Two short gear shafts in a robot's wrist each need a housing that can be built on the bench and then inserted. One design must serve both places. Zero is the mounting face, plus is outwards, in mm.

- Both places: a Ø40 hole at least 20 deep, and M5 threads on Ø50, four of them.
- Each shaft has two 6001 bearings (12 × 28 × 8), at −14 to −6 and +9 to +17. A gear hub of Ø19 passes inwards.
- First place: this part also carries a bearing of Ø60 bore at +9 to +22, under up to 7 kN sideways, and a seal lip on Ø60 at +3 to +8.
- Second place: a Ø61 bore surrounds it up to +21.5.
- A gear turns from +30; screw heads stay below it.
- 600 a year, oiled or greased.

The first place asks for a Ø60 journal, and the second has a Ø61 bore round it, so one outside fits both. A Ø66 rim from +22.3 keeps the large bearing on its journal; in the second place it stands just outside the bore.

A Ø40 spigot, 16 mm long, centres the part. Inside, a Ø28 bore takes both small bearings. A lip of Ø24 holds the inner one and lets the gear's hub through; a circlip behind the outer one locks the set. Shaft, bearings and gear can thus be assembled before they go in.

Four screws pass lengthwise through the body. It ends at +24, so their 5 mm heads stay 1 mm clear of the gear.

The 7 kN acts 15.5 mm from the face: 109 N m, or about 5 MPa in the Ø60 section before the screw holes are taken off. Plain C45 is enough, turned in two chuckings.

CAD program (OpenSCAD, mm):

```openscad
// Bearing cartridge. The mounting face, the brief's zero, is at z = 44 here; +z is outwards.

$fn = 96;
eps = 0.01;

edge = 0.5;
slip = 0.04;
bearing_width = 13;  // 6912
barrel = 44;
fork_bearing = 53;
cartridge_seat = 40;
cartridge_start = 28;
cartridge_end = 68;

seat_r = (cartridge_seat - slip) / 2;
body_r = 60 / 2;
flange_r = 66 / 2;
flange_z = fork_bearing + bearing_width + 0.3;
lip_r = 24 / 2;
lip_z = 30;
bore_r = 28 / 2;

screw_circle = 50;
screw_count = 4;
screw_start = 45;
screw_d = 5.5;

cartridge_groove = [29.4, 61, 62.3];  // DIN 472 - 28
groove_into = 26;

// Half section of a turned piece, with its square outside corners chamfered.
module profile() {
    polygon([
        // outside, upwards
        [seat_r - edge, cartridge_start],
        [seat_r, cartridge_start + edge],
        [seat_r, barrel],
        [body_r - edge, barrel],
        [body_r, barrel + edge],
        [body_r, flange_z],
        [flange_r - edge, flange_z],
        [flange_r, flange_z + edge],
        [flange_r, cartridge_end - edge],
        [flange_r - edge, cartridge_end],
        // bore, downwards
        [bore_r + edge, cartridge_end],
        [bore_r, cartridge_end - edge],
        [bore_r, lip_z],
        [lip_r + edge, lip_z],
        [lip_r, lip_z - edge],
        [lip_r, cartridge_start + edge],
        [lip_r + edge, cartridge_start]
    ]);
}

// A ring groove to the diameter d, from the diameter into.
module groove(d, start, end, into) {
    rotate_extrude()
        translate([into / 2, start])
            square([(d - into) / 2, end - start]);
}

module cartridge_screws() {
    for (k = [0 : screw_count - 1])
        rotate([0, 0, screw_start + 360 * k / screw_count])
            translate([screw_circle / 2, 0, barrel - eps])
                cylinder(d = screw_d, h = cartridge_end - barrel + 2 * eps);
}

module bearing_cartridge() {
    difference() {
        rotate_extrude() profile();
        groove(cartridge_groove[0], cartridge_groove[1], cartridge_groove[2], groove_into);
        cartridge_screws();
    }
}

bearing_cartridge();
```
